- Brings metered air, up to 5 L/min, out through the top of a fermenter's base.
- Datum: outer face of the cover, z up along the outlet's axis.
- Cover: 1.5 mm sheet with an 8.3 mm hole; an M8 thin nut, 13 mm across flats, can be reached from inside.
- Inside the base: a hose of 4 mm bore and 6 mm outside pushes on from below.
- Outside: a short hose of the same size leads straight up to a 10 g disc filter, whose spigot ends at z 36. The hose is tied on, and its lower end is at z 20.
- The cover is wiped with ethanol.
- 200 a year.

One turned piece in stainless 303 does the work of a bulkhead fitting and two hose nipples, and ethanol does not harm it. A 13 mm flange, 3 mm thick, rests on the cover, and the M8 thread below it takes the nut.

Both ends have the same barb: 5.2 mm over the edge, which stretches the 4 mm hose by 30 %, and a 4.5 mm neck behind it for the tie. An 8 mm stem raises the upper barb so that it ends at z 28, 8 mm below the filter's spigot; the short hose bridges that gap and carries the filter upright.

The 2.5 mm bore runs straight through. Its 4.9 mm² pass 5 L/min at about 17 m/s.

The part in OpenSCAD (millimetres):

```openscad
// Air outlet.

$fn = 96;

BARB_D = 5.2;
BARB_NECK = 4.5;

// A hose nipple's outside, from its root to its tip.
function barb(tip, way = 1) = [
    [BARB_NECK / 2, tip - 9 * way],
    [BARB_NECK / 2, tip - 4 * way],
    [BARB_D / 2, tip - 4 * way],
    [2, tip]
];

function reversed(points) = [for (i = [len(points) - 1 : -1 : 0]) points[i]];

rotate_extrude()
    polygon(concat(
        reversed(barb(-19, -1)),
        [[3.3, -10], [4, -9.3], [4, 0], [6.5, 0], [6.5, 3], [4, 3], [4, 18], [3, 19]],
        barb(28),
        [[1.25, 28], [1.25, -19]]
    ));
```
